The underside of a foam drone wing has open grooves for its carbon tubes and a servo lead. They need a flush cover that keeps the air smooth and the lead in place.

- Datum: where the two tube grooves cross, X outboard, Y aft.
- Swept groove: 5.1 mm wide, at 25.6° to X, from 156 mm inboard to 225 mm outboard along its length. Round the datum it widens to 8 mm for a joiner.
- Cross groove: along -X to the body's side at X -146, up to 9 mm wide.
- Lead groove: 3.6 mm wide, leaning 17°, from the cross groove to a servo cover's edge at X -17, Y 20.
- The lead lies at least 4.5 mm inside the skin.
- Only air loads. One shape should fit both wings.
- 1,000 a year.

One flat strip covers all three grooves, so there are no butt joints between pieces to lift. It is die-cut from foam sheet: a steel-rule die is cheap, and the sheet matches the wing in weight and give.

The thickness of 4 mm stays clear of the lead, which lies at least 4.5 mm deep. Along the swept groove the strip is 8 mm wide and rests on about 1.5 mm of foam each side. Over the joiner, the cross groove and the lead it is 12 mm wide, which leaves the same 1.5 mm beside the 9 mm groove. The long arm runs about 3 mm past both ends of its groove, so the ends are closed too.

Since the strip is flat and has square edges, the port piece turned over is the starboard one. One die makes both.

CAD program (OpenSCAD, mm):

```openscad
// Spar capping.

$fn = 96;

LE_Y = 19;  // leading edge at the centreline, and its sweep
LE_SWEEP = 26.7;
TE_Y = 292;
TE_SWEEP = 17;
SEAM_AT = 0.125;
ELEVON_CHORD = 55;
HORN_X = 207;  // the elevon's horn stands on the hinge this far from the centreline
SERVO_SHAFT = [-98, -1.2];  // ahead of and under the hinge
SERVO_PLUG_AT = [-50, 8, -6];
COVER = [72, 42, 0.25];
COVER_AT = [-26, 5];
CROSS_Y = 153.5;
SWEPT_X = [70, 412];
JOINER_SLEEVE = [-24, 10];
CAPPING_THICK = 4;
CAPPING_WIDTH = [8, 12];
CAPPING_FROM = 64;
SLOPE_LE = tan(LE_SWEEP);
SLOPE_TE = tan(TE_SWEEP);
HINGE_RUN = ELEVON_CHORD / cos(TE_SWEEP);

function leading(x) = LE_Y + SLOPE_LE * x;
function trailing(x) = TE_Y + SLOPE_TE * x;
function hinge_y(x) = trailing(x) - HINGE_RUN;
function spar_y(x) = leading(x) + SEAM_AT * (trailing(x) - leading(x));

SPAR_SWEEP = atan(spar_y(1) - spar_y(0));
JOINER_X = (CROSS_Y - spar_y(0)) / (spar_y(1) - spar_y(0));

// A point in plan, from the servo's shaft: x along the hinge, y aft.
function servo_point(x, y) = [
    HORN_X + x * cos(TE_SWEEP) - (y + SERVO_SHAFT[0]) * sin(TE_SWEEP),
    hinge_y(HORN_X) + x * sin(TE_SWEEP) + (y + SERVO_SHAFT[0]) * cos(TE_SWEEP)
];

// Covers the swept groove, the cross groove, the joiner and the servo's channel; the origin is where the spars meet.
module capping_outline() {
    narrow = CAPPING_WIDTH[0];
    wide = CAPPING_WIDTH[1];
    ends = [for (x = [SWEPT_X[0] - 4, SWEPT_X[1] + 4]) (x - JOINER_X) / cos(SPAR_SWEEP)];
    edge = servo_point(SERVO_PLUG_AT[0], COVER_AT[1] - COVER[1] / 2 - 0.4);

    rotate(SPAR_SWEEP) {
        translate([(ends[0] + ends[1]) / 2, 0])
            square([ends[1] - ends[0], narrow], center = true);
        translate([(JOINER_SLEEVE[0] + JOINER_SLEEVE[1]) / 2 - 2, 0])
            square([JOINER_SLEEVE[1] - JOINER_SLEEVE[0] + 10, wide], center = true);
    }
    translate([CAPPING_FROM - JOINER_X, -wide / 2])
        square([JOINER_X - CAPPING_FROM, wide]);
    translate([edge[0] - JOINER_X, edge[1] - CROSS_Y])
        rotate(TE_SWEEP)
            translate([-wide / 2, CROSS_Y - edge[1]])
                square([wide, edge[1] - CROSS_Y]);
}

linear_extrude(CAPPING_THICK)
    capping_outline();
```
